- One of two equal plates between which a robot gripper's two fingers swing.
- Distances run forward from the gripper's mounting flange.
- Base: a 66 mm disc whose front face is at 12 mm. A tongue on it, 20.4 mm thick, goes between the plates and has M6 threads at 19 mm, 20 mm either side of the centre line.
- Bridge: a 56 × 20 mm block between the plates, with M6 threads at 95 mm, also 20 mm either side.
- Finger pins: 12 mm, at 54 mm, 68 mm either side. The fingers are 20 mm thick.
- A 20 mm thick slider moves the fingers, and the plates guide its faces.
- When the jaws shut, each pin presses back towards the flange with up to 2 kN on each plate.
- Dirt, rain, knocks. 40 a year.

The pins push backward when the jaws grip, so I let the plate's back edge stand on the base's front face. The 4 kN from two pins then goes through about 300 mm² of contact, 13 MPa, and the screws don't have to carry it in shear.

The plate is laser-cut from 6 mm 6061, a flat shape that needs no other forming. The pin holes are reamed to 12 mm afterwards, because a cut edge is too rough for a pin. At 2 kN they see 2,000 / (12 × 6) = 28 MPa, with 7 mm of metal left at the side.

The outline widens from about 88 mm at the base to 163 mm near the pins, then runs forward to the bridge's front edge. Four 6.6 mm holes take M6 screws into tongue and bridge, which tie the pair into a stiff box. It is tumbled to round the edges, then painted with the pin holes plugged, because paint in them would keep the pins out.

The part in FreeCAD (millimetres):

```python
"""Palm plate. y runs forward, and the mounting flange lies at y = 220."""

import FreeCAD as App
import Part
from FreeCAD import Vector

PALM_T = 6
PALM_Z = (232, 325)
PALM_SCREWS = [(x, z) for z in (239, 315) for x in (-20, 20)]
FINGER_X = 68
FINGER_Z = 274
CLEAR = {3: 3.4, 4: 4.5, 5: 5.5, 6: 6.6, 8: 9, 10: 11, 12: 13.5}  # ISO 273
SIDES = (-1, 1)


def symmetric(half):
    """The right half of an outline, and its mirror image."""
    return [*half, *[(-p[0], *p[1:]) for p in reversed(half) if p[0]]]


def slab(corners, thickness):
    """A plate on z = 0 with corners (x, y, radius)."""
    points = [Vector(x, y, 0) for x, y, radius in corners]
    shape = Part.Face(Part.makePolygon(points + points[:1])).extrude(Vector(0, 0, thickness))
    for x, y, radius in corners:
        middle = Vector(x, y, thickness / 2)
        edges = [e for e in shape.Edges if e.CenterOfMass.distanceToPoint(middle) < 0.01]
        shape = shape.makeFillet(radius, edges)
    return shape


def drill(shape, spots, d, depth):
    """Holes up from z = 0."""
    return shape.cut([Part.makeCylinder(d / 2, depth, Vector(x, y, 0)) for x, y in spots])


back, front = PALM_Z
plate = slab(symmetric([(46, back, 6), (FINGER_X + 14, FINGER_Z - 14, 12), (FINGER_X + 10, front, 4)]), PALM_T)
plate = drill(plate, [(side * FINGER_X, FINGER_Z) for side in SIDES], 12, PALM_T)
plate = drill(plate, PALM_SCREWS, CLEAR[6], PALM_T)

result = plate
Part.show(result)
```
